A lift-and-turn handle keeps a cabinet door shut against its gasket. Design the cam on the handle's spindle, which hooks behind a post between two doors.

Measured from the spindle's axis, toward the post:
- The spindle is 8 mm in diameter with two flats 6 mm apart. Thin M8 nuts, 13 mm across flats, clamp the cam from both sides.
- The post's edge is 30 mm away. Behind it a steel lip, which the cam pulls on, runs from 30 to 37 mm.
- The post's centreline is 55 mm away. The opposite door has a cam at the same height beyond it.
- To open, the cam moves 3 mm off the lip and turns 90 degrees. It must then pass the post's edge as the door swings.
- It must hold against a 100 N pull at the handle.
- Doors open to left and right, and one part should serve both.
- 1,800 a year, for indoor use.

This is a flat plate, laser cut from 4 mm S235 and zinc plated. It needs no bend, because the nuts set its position along the spindle.

It reaches 45 mm from the axis. That takes it 8 mm past the lip's free edge, so the whole lip is covered, and leaves 10 mm to the post's centreline. The tips of two opposite cams are then 20 mm apart.

The plate is 20 mm wide. Turned upright, its side is 10 mm from the axis and 20 mm from the post's edge, so the door swings free.

The hole is 8.3 mm with flats 6.3 mm apart, so the spindle turns the cam without relying on the nuts' grip. The flats run lengthwise, and the outline is symmetrical about them, so the same cam fits left and right doors.

The weakest section is across the hole, where 13.7 mm of width remains. Taking the pull at the lip's far edge, 100 N x 37 mm / (13.7 x 4² / 6) gives about 101 MPa, against a yield of 235 MPa.

The part in build123d (millimetres):

```python
"""Cam. It turns clear behind the centre post, and only then is drawn onto its lip."""

from build123d import *

CAM_T = 4
SPINDLE = 8
SPINDLE_FLATS = 6
CAM_REACH = 45
CAM_W = 20

with BuildPart() as cam:
    with BuildSketch():
        with Locations((CAM_W / 2, 0)):
            RectangleRounded(CAM_REACH + CAM_W / 2, CAM_W, 4, align=(Align.MAX, Align.CENTER))
    extrude(amount=CAM_T)
    with BuildSketch():
        Circle(SPINDLE / 2 + 0.15)
        Rectangle(CAM_W, SPINDLE_FLATS + 0.3, mode=Mode.INTERSECT)
    extrude(amount=CAM_T, mode=Mode.SUBTRACT)

result = cam.part
```
